- Carries a robot's stop button, main switch and reset button, face up on a ledge behind its waist.
- Datum: the middle of the opening in the ledge, which is 94 x 33 mm. The ledge's flat top gives 120 x 46 mm of room. It is nylon and can take threaded inserts.
- Stop button: 16 mm neck, 30 mm head. It is slapped with up to 100 N and belongs in the middle.
- Main switch: round, for a 23 mm hole, 26 mm flange. Its sprung wings catch 2 mm behind the flange.
- Reset button: 12 mm neck, 14 mm flange.
- Hands touch it daily; the room is dry.
- 25 pieces a year.

The switch's wings decide the thickness: they catch behind 2 mm. In aluminium that is also strong enough. The slap bends the plate across the 33 mm opening with 100 x 33 / 4 = 825 N mm. The strips left beside the stop's hole are 28 mm wide together, so the stress is 825 / 18.7 = 44 N/mm², well below yield.

The plate is flat, 114 x 40 mm, and laser-cut with all its holes. It rests on the ledge along all four sides of the opening.

Switch and reset sit 31 mm to either side of the stop. That leaves 3 mm between the stop's head and the switch, and 9 mm to the reset button, so a slap is unlikely to catch the reset. Four M3 screws at ±52 by ±14 mm go into inserts beyond the opening's ends. Black anodising stands up to daily handling.

The model, in build123d:

```python
"""Rear panel."""

from build123d import *

PANEL_W = 114
PANEL_D = 40
PANEL_T = 2
PANEL_SCREWS = [(x, y) for x in (-52, 52) for y in (-14, 14)]
STOP_AT, SWITCH_AT, RESET_AT = (0, 0), (-31, 0), (31, 0)
CUT = Mode.SUBTRACT

with BuildPart() as panel:
    with BuildSketch():
        RectangleRounded(PANEL_W, PANEL_D, 5)
        for spots, d in ((PANEL_SCREWS, 3.4), ([STOP_AT], 16.2), ([SWITCH_AT], 23), ([RESET_AT], 12.2)):
            with Locations(*spots):
                Circle(d / 2, mode=CUT)
    extrude(amount=PANEL_T)

result = panel.part
```
